Behind a toy's ABS cell compartment, a small terminal joins each rear pole to the wiring: a fuse leg of 0.5 mm at one, a stranded 26 AWG lead, 1.2 mm over its insulation and about 0.5 mm bare, at the other. It is clamped flat on the wall under a 2.5 mm rivet whose set end spreads to 5.2 mm, with 0.5 mm of grip left for it. From the rivet's axis there is room for 7 mm downward and 3.4 mm to the side, and a closed cover leaves 4 mm of depth behind the wall. Soldering is done in place, so the plastic must not melt; 200,000 are used a year.

Solder, current and a flat clamp face point to brass sheet. C260, 0.5 mm thick to match the grip, bends without cracking and is stamped on a strip tool.

The eye is 5.6 mm across, so every petal of the rivet lands on metal, and its 2.6 mm hole clears the shank. A 2.8 mm wide arm runs down from it and bends away from the wall at 45 degrees, 3.6 mm from the axis, on a 0.5 mm inside radius. The joint is thus made in free air and not against the ABS. Brass still carries heat to the eye, which lies on the plastic: with the tail at 250 °C, about 11 W flow through the 3.4 mm between, enough to soften the ABS in one to two seconds. The tail must therefore be tinned beforehand and the iron lifted within a second.

The tail ends 6.7 mm below the axis and stands 3.1 mm off the wall, inside the room given. Its end is round and has a 0.7 mm hole.

CAD program (FreeCAD, mm):

```python
"""Solder tag. Origin on the rivet's axis, at the wall's face; x points down, z away from the wall."""

import math
import FreeCAD as App
import Part
from FreeCAD import Vector

RIVET_HOLE = 2.6
TAG_D, TAG_T, TAG_W, TAG_FLAT, TAG_TAIL = 5.6, 0.5, 2.8, 3.6, 3.4
TAG_BEND, TAG_BEND_R, TAG_HOLE = 45, 0.5, 0.7


def polar(r, degrees):
    return r * math.cos(math.radians(degrees)), r * math.sin(math.radians(degrees))


def past_bend(flat, t, r, angle):
    """The underside of a strip that bends up at x = flat, where the bend ends."""
    out, up = polar(r + t, angle - 90)
    return App.Placement(Vector(flat + out, 0, r + t + up), App.Rotation(Vector(0, 1, 0), -angle))


TAG_TAIL_PLANE = past_bend(TAG_FLAT, TAG_T, TAG_BEND_R, TAG_BEND)

half = TAG_W / 2

# Flat ring with the root of the strip
neck = math.sqrt((TAG_D / 2) ** 2 - half ** 2)
outline = Part.Wire([
    Part.Arc(Vector(neck, half, 0), Vector(-TAG_D / 2, 0, 0), Vector(neck, -half, 0)).toShape(),
    Part.LineSegment(Vector(neck, -half, 0), Vector(TAG_FLAT, -half, 0)).toShape(),
    Part.LineSegment(Vector(TAG_FLAT, -half, 0), Vector(TAG_FLAT, half, 0)).toShape(),
    Part.LineSegment(Vector(TAG_FLAT, half, 0), Vector(neck, half, 0)).toShape(),
])
ring = Part.Face(outline).extrude(Vector(0, 0, TAG_T))
ring = ring.cut(Part.makeCylinder(RIVET_HOLE / 2, TAG_T + 2, Vector(0, 0, -1)))

# Bend
section = Part.Face(Part.makePolygon([
    Vector(TAG_FLAT, -half, 0),
    Vector(TAG_FLAT, half, 0),
    Vector(TAG_FLAT, half, TAG_T),
    Vector(TAG_FLAT, -half, TAG_T),
    Vector(TAG_FLAT, -half, 0),
]))
bend = section.revolve(Vector(TAG_FLAT, 0, TAG_T + TAG_BEND_R), Vector(0, -1, 0), TAG_BEND)

# Tail with its round end and wire hole
end = TAG_TAIL - half
outline = Part.Wire([
    Part.LineSegment(Vector(0, -half, 0), Vector(end, -half, 0)).toShape(),
    Part.Arc(Vector(end, -half, 0), Vector(TAG_TAIL, 0, 0), Vector(end, half, 0)).toShape(),
    Part.LineSegment(Vector(end, half, 0), Vector(0, half, 0)).toShape(),
    Part.LineSegment(Vector(0, half, 0), Vector(0, -half, 0)).toShape(),
])
tail = Part.Face(outline).extrude(Vector(0, 0, TAG_T))
tail = tail.cut(Part.makeCylinder(TAG_HOLE / 2, TAG_T + 2, Vector(end, 0, -1)))
tail = tail.transformed(TAG_TAIL_PLANE.toMatrix())

tag = ring.fuse([bend, tail]).removeSplitter()

result = tag
Part.show(result)
```
